- Purpose: ties the two rear legs of a 95 kg machine together low down while it is moved. It is taken off at work, because pallets go in there.
- The legs stand 1220 mm apart, centre to centre. Each offers a flat face 50 mm wide and one M8 through bolt on its centre line.
- Load: a dragging foot pulls or pushes with up to 240 N along the tie. Expect knocks from pallet trucks.
- One person fits and removes it with a spanner.
- Length up to 1450 mm, to stay inside the machine's width.
- 150 a year, used indoors.

Along its length the tie has little to do: 240 N on roughly 200 mm² of steel, after the hole, is just over 1 MPa. Knocks decide the shape. A flat strip over 1220 mm would bend at the first touch of a truck, while an angle is stiff both ways.

I use 40 x 40 x 3 mm steel angle, sawn to 1310 mm. Pushed endwise, its weakest direction still carries about 20 kN before it buckles. One flange lies flat on the legs, and the other stands out and stiffens it.

There is one 9 mm hole per leg, 610 mm each side of the middle and 24 mm from the heel, so two bolts free the bar. S235 is enough, powder coated against scuffs and rust.

The model, in OpenSCAD:

```openscad
// Rear bar.

$fn = 96;

CLEAR_8 = 9;  // M8 clearance hole, ISO 273
LEG_X = 610;
ANGLE_W = 40;
ANGLE_T = 3;
ANGLE_GAUGE = 24;
REAR_BAR_L = 1310;
eps = 0.01;

module angle_section(w, h, t) {
    polygon([[0, 0], [w, 0], [w, t], [t, t], [t, h], [0, h]]);
}

module bar(length, w, gauge) {
    difference() {
        rotate([90, 0, 90])
            linear_extrude(length, center = true)
                angle_section(w, w, ANGLE_T);
        for (s = [-1, 1])
            translate([s * LEG_X, -eps, gauge])
                rotate([-90, 0, 0])
                    cylinder(d = CLEAR_8, h = ANGLE_T + 2 * eps);
    }
}

bar(REAR_BAR_L, ANGLE_W, ANGLE_GAUGE);
```
